Design the sliding block that carries one driven wheel of a 120 kg indoor robot.

Datum is the upper flat of the wheel's fixed axle, midway between two vertical 12 mm shafts. These stand 100 mm apart, fore and aft. The block runs on them in four ball bushings, 21 mm in diameter and 30 long. It travels 10 mm each way, to rubber stops 10 mm below and 110 mm above datum.

Two springs, 22 mm in diameter, stand 18 mm fore and aft of the middle; each fills the height from 50 to 136 mm above datum. A clamp under the axle sends up two M8 screws, 38 mm apart, which reach 16 mm above datum.

The axle's flats run from 19.5 mm inboard to 18 mm outboard of the shafts, and the hub begins at 23 mm. The wheel presses up with as much as 420 N, 47 mm outboard. Motor torque peaks at 20 N m. Quantity: 400 a year.

The stops fix the height: 120 mm between them less 20 mm of travel leaves 100 mm. I use all of it to spread the bushings. One lies flush in each end of each bore, 70 mm between centres, so the overhung wheel puts 420 × 47/70/2 = 141 N on each, before drive torque.

The block is milled from 6061-T6 flat bar, 35 × 130 × 100 mm. Both 21.03 mm bores go right through and are reamed in one set-up. They are therefore parallel, and can set the shafts' spacing before the shafts are tightened. The bushings are held by retaining compound.

The 35 mm width stays on the axle's flats and clears the hub by 5.5 mm. Spring pockets of 23.5 mm sink 50 mm from the top. The M8 threads enter 20 mm from below, which leaves 30 mm of solid metal between thread and pocket level. The thinnest wall, at each end of the block, is 4.5 mm.

The model, in FreeCAD:

```python
"""Carrier. A ball bushing lies flush in each end of each bore; the two bores set the guides' spacing before their screws are tightened."""

import FreeCAD as App
import Part
from FreeCAD import Vector

SIDES = (1, -1)  # aft, fore
GUIDE_Y = 50
BUSH_SEAT = 21.03
CARRIER_L, CARRIER_W, CARRIER_H, CLAMP_TAP = 130, 35, 100, 20
CLAMP_PITCH = 38
SPRING_Y, SPRING_POCKET_D, SPRING_POCKET = 18, 23.5, 50


def rod(places, d, length):
    """A cylinder that stands on each place."""
    return [Part.makeCylinder(d / 2, length, at) for at in places]


def drill(places, d, depth=12):
    """A hole under each seat."""
    return rod([at - Vector(0, 0, depth) for at in places], d, depth + 0.5)


carrier = Part.makeBox(CARRIER_W, CARRIER_L, CARRIER_H, Vector(-CARRIER_W / 2, -CARRIER_L / 2, 0))
carrier = carrier.cut(rod([Vector(0, k * GUIDE_Y, 0) for k in SIDES], BUSH_SEAT, CARRIER_H))
carrier = carrier.makeChamfer(0.5, [e for e in carrier.Edges if isinstance(e.Curve, Part.Circle)])
carrier = carrier.cut(drill([Vector(0, k * SPRING_Y, CARRIER_H) for k in SIDES], SPRING_POCKET_D, SPRING_POCKET))
carrier = carrier.cut(rod([Vector(0, k * CLAMP_PITCH / 2, 0) for k in SIDES], 8, CLAMP_TAP))

result = carrier
Part.show(result)
```
